Pressure tube of a double-acting air cylinder, 400 a year.

- It stands between two blocks whose facing sides are 41.3 mm apart. Each block has a round groove, 49 to 56.3 mm across and 3.97 mm deep, for the tube's end.
- A 1.78 mm cord O-ring lies round the 49 mm wall of each groove and seals against the tube.
- A 50.7 mm iron piston with two rubber cups for a 50.8 mm bore slides inside at up to 300 mm/s. It travels from block face to block face and is fitted from one end.
- Four tie rods clamp the blocks together with 38 kN in all. Their threads pass 29.1 mm from the tube's axis.
- Air inside at 17.2 bar; a dusty hall outside.

Clamping loads this tube far more than air does. Even in its thin ends the hoop stress is only 1.72 × 51.8 / (2 × 2.2) = 20 MPa, while the end lands, 52.6 to 55.6 mm across, carry 37,800 / 257 = 147 MPa.

I turn it from drawn S355 tube, 57.15 mm outside, which clears the tie rods' threads by 0.5 mm. The bore is honed to 50.84 mm, then chromed 0.02 mm thick and polished for the cups.

Each end is turned to 56.22 mm to pilot in its groove. The step is 4.27 mm long, 0.3 mm more than the groove's depth, so the end lands on the groove's floor and the step stays clear of the block.

Inside, a 51.8 mm recess leaves the O-ring 1.4 mm, a squeeze of about 20 percent. A 30 degree cone leads the cups into the bore and ends before the piston's travel begins. Both ends are alike.

The part in FreeCAD (millimetres):

```python
"""Barrel."""

import math
import FreeCAD as App
import Part
from FreeCAD import Vector

IN = 25.4

bore = 2 * IN
stroke = 1 / 2 * IN
barrel_d = 2.25 * IN
chrome = 0.02  # plate on the bore
honed_d = bore + 2 * chrome
groove_depth = 5 / 32 * IN
groove_outer_d = 56.3
spigot_d = 49
barrel_end_d = groove_outer_d - 0.08
barrel_end_length = groove_depth + 0.3
barrel_chamfer = 0.3
barrel_mouth = 0.4  # lead-in for the O-ring
barrel_lead_angle = 30
oring_room = 1.4
oring_groove_width = 2.4
barrel_recess_d = spigot_d + 2 * oring_room
piston_length = 1.125 * IN
barrel_length = piston_length + stroke + 2 * groove_depth
barrel_lead_length = (barrel_recess_d - honed_d) / 2 / math.tan(math.radians(barrel_lead_angle))
barrel_mouth_length = barrel_mouth / math.tan(math.radians(barrel_lead_angle))


def section(*points):
    """Half section through the axis, from (radius, z) corners."""
    corners = [Vector(r, 0, z) for r, z in points]
    return Part.Face(Part.makePolygon(corners + corners[:1]))


# One half: the end is turned to pilot in its groove, and recessed for the O-ring with a lead-in for the cups
end, recess, c = barrel_end_d / 2, barrel_recess_d / 2, barrel_chamfer
half = [(honed_d / 2, oring_groove_width + barrel_lead_length), (recess, oring_groove_width),
        (recess, barrel_mouth_length), (recess + barrel_mouth, 0), (end - c, 0), (end, c),
        (end, barrel_end_length), (barrel_d / 2, barrel_end_length)]
other_half = [(r, barrel_length - z) for r, z in reversed(half)]
barrel = section(*half, *other_half).revolve(Vector(0, 0, 0), Vector(0, 0, 1), 360)

result = barrel
Part.show(result)
```
